A jib crane's 9 kg pivot pin is pushed up from below into a 40 mm bore and must then neither turn nor drop; this piece, fixed to the underside of the lower bracket, sees to both. The pin carries a 70 mm disc, 9.5 mm thick, whose top lies 0.5 mm under the bracket, with a notch 17 mm wide whose floor is 22.5 mm from the pin's axis and whose upper edges are bevelled 4 mm at 45°; bearing friction tries to turn it with up to 56 N m. A bracket rib begins 57 mm from the axis on the same side, the crane stands indoors, and 300 pieces are needed a year.

A lug standing in the disc's notch stops the pin from turning, and a screw through the lug stops it from falling. The lug is laser-cut from 15.88 mm S355 plate, which sits in the 17 mm notch with 0.6 mm a side. It is 18 mm wide and welded on.

Its near edge is 24.5 mm from the pin's axis. That leaves 2 mm to the notch's floor, and 4.5 mm to the bore for a 4 mm weld bead. The notch's bevel clears this bead, even with the disc right against the bracket. The turning force is about 56 N m / 30 mm = 1.9 kN, only 7 MPa of shear at the root.

The lug hangs down 42 mm, and a bevel of 10 x 16 mm at its foot guides the notch on as the pin comes up. An M8 thread crosses it 17 mm below the bracket. The screw's 13 mm head then lies 0.5 mm under the disc and catches it.

CAD program (build123d, mm):

```python
"""Pin keeper, drawn upside down: x runs outward from its near edge, 24.5 from the pin's axis, and y down from the bracket's underside."""

from build123d import *

GUSSET_T = 9.53
BRACKET_T = 15.88
KEEPER_W = 18
KEEPER_H = 42
KEEPER_LEAD = (10, 16)  # its bevel: across, along
PIN_FLANGE_T = GUSSET_T
PIN_FLANGE_PLAY = 0.5  # each way: up to the lower bracket, down to the safety screw
SAFETY_SCREW_D = 8  # through the keeper's thickness: its head lies under the pin's flange
CAP_HEAD = (13, 8, 0.8)  # ISO 4762 M8: across, high, rounding
SAFETY_SCREW_AT = (8, round(PIN_FLANGE_T + 2 * PIN_FLANGE_PLAY + CAP_HEAD[0] / 2))  # from the keeper's near edge, under the bracket

across, along = KEEPER_LEAD
with BuildPart() as keeper:
    with BuildSketch():
        Polygon((0, 0), (KEEPER_W, 0), (KEEPER_W, KEEPER_H), (across, KEEPER_H), (0, KEEPER_H - along), align=None)
    extrude(amount=BRACKET_T)
    with Locations(SAFETY_SCREW_AT):
        Hole(SAFETY_SCREW_D / 2)

result = keeper.part
```
